- Friction face of a gripper that lifts cardboard cases and trays by their sides, one pad on either side of a case.
- Backing: flat aluminium plates. Each pad has a field 356 mm long, from the plate's lower edge up to 196 mm above it.
- Cases: up to 340 mm long, 200 mm high and 30 kg. Their undersides hang 29 mm below the plates' lower edge.
- Squeeze: 990 N. Lifting and swinging pull on the case with up to 550 N, shared by two pads.
- Screw ends lie just below the plate's surface and mustn't mark the cases.
- Pads wear, and are replaced by dealers.
- 2,000 a year.

Each pad has to hold 275 N with a squeeze of 990 N, so it needs a friction coefficient of 0.28. Natural rubber on cardboard gives well more than that.

The pad is 350 × 190 mm, nearly the whole field, to spread the squeeze. A 200 mm case touches it over about 340 × 168 mm, so the pressure is only 0.017 MPa. A tray 100 mm high touches it over 68 mm and takes 0.043 MPa, still well below the 0.1 MPa or more that flattens corrugated board. That holds where the goods stand against the tray's wall; a wall with a gap behind it bends in under 990 N, and needs a lower squeeze. The load must then be lighter in proportion: at the same friction, 495 N holds only 15 kg. It stays 3 mm inside the plate's ends and lower edge, so it isn't peeled off when the plate slides down past a case. The corners have a 6 mm radius for the same reason.

It is 3 mm thick, enough to cover the screw ends, and has no holes. A steel-rule die cuts it from sheet, and it is glued on, so a worn pad can be scraped off and replaced.

CAD program (FreeCAD, mm):

```python
"""Grip pad, drawn in place on its plate: Y points up, the plate's lower edge lies at y = -308, its back at z = 0 and its glued face at z = -10."""

import FreeCAD as App
import Part
from FreeCAD import Vector

PLATE, PAD, PLATE_BOTTOM, PAD_TOP = 10, 3, -308, -112
JAW_LENGTH = 356

length = JAW_LENGTH - 6
width = PAD_TOP - PLATE_BOTTOM - 6
radius = 6

corner = Vector(-length / 2, (PAD_TOP + PLATE_BOTTOM - width) / 2, -PLATE - PAD)
pad = Part.makeBox(length, width, PAD, corner)
upright = [e for e in pad.Edges if e.BoundBox.ZLength > PAD / 2]

result = pad.makeFillet(radius, upright)
Part.show(result)
```
